We need 400 a year of a long hollow shaft that takes 63 N m at peak, at 1,420 rpm, from an elbow gear to a robot's wrist. All positions are from its rear end. A wheel hub of 35 mm bore covers 0 to 21 mm, and a ball bearing of 35 mm bore sits from 21 to 31 mm. From 34 to 1,090 mm the shaft runs inside a turning tube of 39 mm bore. At the front a gear hub, from 1,308 to 1,354 mm, has an involute spline of module 1 for a 35 mm shaft. The shaft is pushed in from behind. A solid shaft of 20 mm runs through it and needs support from a needle bearing, 26 mm outside and 16 long, at 116 to 132 mm. The aluminium housing moves by about 0.3 mm against the steel as it warms.

The shaft has to fit between two others. At 35 mm outside and 24 mm inside it clears both by 2 mm. At the spline's relief, 30.4 mm across, 63 N m gives 63,000 / 3,370 = 19 N/mm². Over 1.3 m the tube whirls at about 3,000 rpm, twice its running speed.

It is made from bright C45 tube, ground to 35.03 mm under the wheel, 35.00 under the bearing and 34.97 from there on. A 44 mm spline of 33 teeth at the front slides to take up the 0.3 mm.

The needle bearing goes in from the rear. The bore is opened to 26.5 mm for the first 114 mm, so the bearing passes freely, and reamed to 25.98 mm from there to 132 mm, where it is pressed home.

The price is a thin place: under the 2.5 mm keyseat only 1.75 mm of wall remains. The press fit in the wheel is meant to carry the torque, and a low key backs it up.

The part in CadQuery (millimetres):

```python
"""J5 shaft, along z toward the wrist. Its rear end, from which the brief measures, is at z = -122."""

from math import acos, cos, degrees, pi, radians, sin, tan
import cadquery as cq

SPLINE_PLAY = 0.03  # off each tooth


def polar(r, angle):
    return r * cos(radians(angle)), r * sin(radians(angle))


KEY_WIDTH, KEY_LENGTH, KEY_SUNK = 6, 18, 2.5  # DIN 6885-3, for thin tubes; it backs up a press fit
FOREARM = 1280
D, BORE, START, END = 35, 24, -122, FOREARM - 50
SEAT, JOURNAL, KEY, SPLINE = -101, -86, -111, 44
CHAMFER = 1.5
SPLINE_MODULE = 1
HOB_ROOM = 14
NEEDLES, NEEDLES_X = (20, 26, 16), -6  # in the J5 tube: they raise the J6 shaft's whirling speed to 2200 rpm, against 1425 at most


def half_tooth(module, teeth, r, thinned):
    """Half the angle that a 20 degree involute tooth takes at radius r."""
    base, involute = module * teeth / 2 * cos(radians(20)), lambda a: tan(a) - a
    return degrees((pi / 2 - thinned / module) / teeth + involute(radians(20)) - involute(acos(min(1, base / r))))


def cut_teeth(body, module, teeth, start, end, thinned):
    """Spur teeth, one of them on +x."""
    pitch = module * teeth / 2
    root, tip = pitch - 1.25 * module, pitch + 1.1 * module
    foot = max(root, pitch * cos(radians(20)))
    flank = [polar(r, 180 / teeth - half_tooth(module, teeth, r, thinned)) for r in (root, foot, (foot + tip) / 2, tip)]
    other = [(x, -y) for x, y in flank]
    gap = (
        cq.Workplane("XY", origin=(0, 0, start))
        .moveTo(*other[0])
        .lineTo(*other[1])
        .threePointArc(other[2], other[3])
        .lineTo(*flank[3])
        .threePointArc(flank[2], flank[1])
        .lineTo(*flank[0])
        .close()
        .extrude(end - start)
        .val()
    )
    gaps = [gap.rotate(cq.Vector(0, 0, 0), cq.Vector(0, 0, 1), (k + 0.5) * 360 / teeth) for k in range(teeth)]
    return body.cut(cq.Workplane(obj=cq.Compound.makeCompound(gaps)))


# 0.03 over size under its wheel, true under its bearings, 0.03 under beyond them
wheel_r, bearing_r, free_r = (D + 0.03) / 2, D / 2, (D - 0.03) / 2

# the spline relief, a groove with round corners that run out at the shaft's surface
groove_r, corner = D / 2 - 2.3 * SPLINE_MODULE, 3
low = END - SPLINE - HOB_ROOM + corner
high = END - SPLINE + 3 - corner
sweep = acos((groove_r + corner - free_r) / corner)
runout = corner * sin(sweep)
mid_r, mid_z = groove_r + corner - corner * cos(sweep / 2), corner * sin(sweep / 2)

# the needle seat and the relief behind it, each ending in a 140 degree drill point
relief_r, needle_r, bore_r = (NEEDLES[1] + 0.5) / 2, (NEEDLES[1] - 0.02) / 2, BORE / 2  # N6
relief_end, needle_end = NEEDLES_X - 2, NEEDLES_X + NEEDLES[2]
point = tan(radians(140 / 2))

body = (
    cq.Workplane("XZ")
    .moveTo(relief_r, START)
    .lineTo(wheel_r - CHAMFER, START)
    .lineTo(wheel_r, START + CHAMFER)
    .lineTo(wheel_r, SEAT)
    .lineTo(bearing_r, SEAT)
    .lineTo(bearing_r, JOURNAL)
    .lineTo(free_r, JOURNAL)
    .lineTo(free_r, low - runout)
    .threePointArc((mid_r, low - mid_z), (groove_r, low))
    .lineTo(groove_r, high)
    .threePointArc((mid_r, high + mid_z), (free_r, high + runout))
    .lineTo(free_r, END - CHAMFER)
    .lineTo(free_r - CHAMFER, END)
    .lineTo(bore_r, END)
    .lineTo(bore_r, needle_end + (needle_r - bore_r) / point)
    .lineTo(needle_r, needle_end)
    .lineTo(needle_r, relief_end + (relief_r - needle_r) / point)
    .lineTo(relief_r, relief_end)
    .close()
    .revolve(360, (0, 0, 0), (0, 1, 0))
)

# keyseat
slot = (
    cq.Workplane("YZ", origin=(D / 2 - KEY_SUNK, 0, KEY))
    .slot2D(KEY_LENGTH, KEY_WIDTH, 90)
    .extrude(KEY_SUNK + 1)
)
body = body.cut(slot)

result = cut_teeth(body, SPLINE_MODULE, round(D / SPLINE_MODULE) - 2, END - SPLINE, END, SPLINE_PLAY)
```
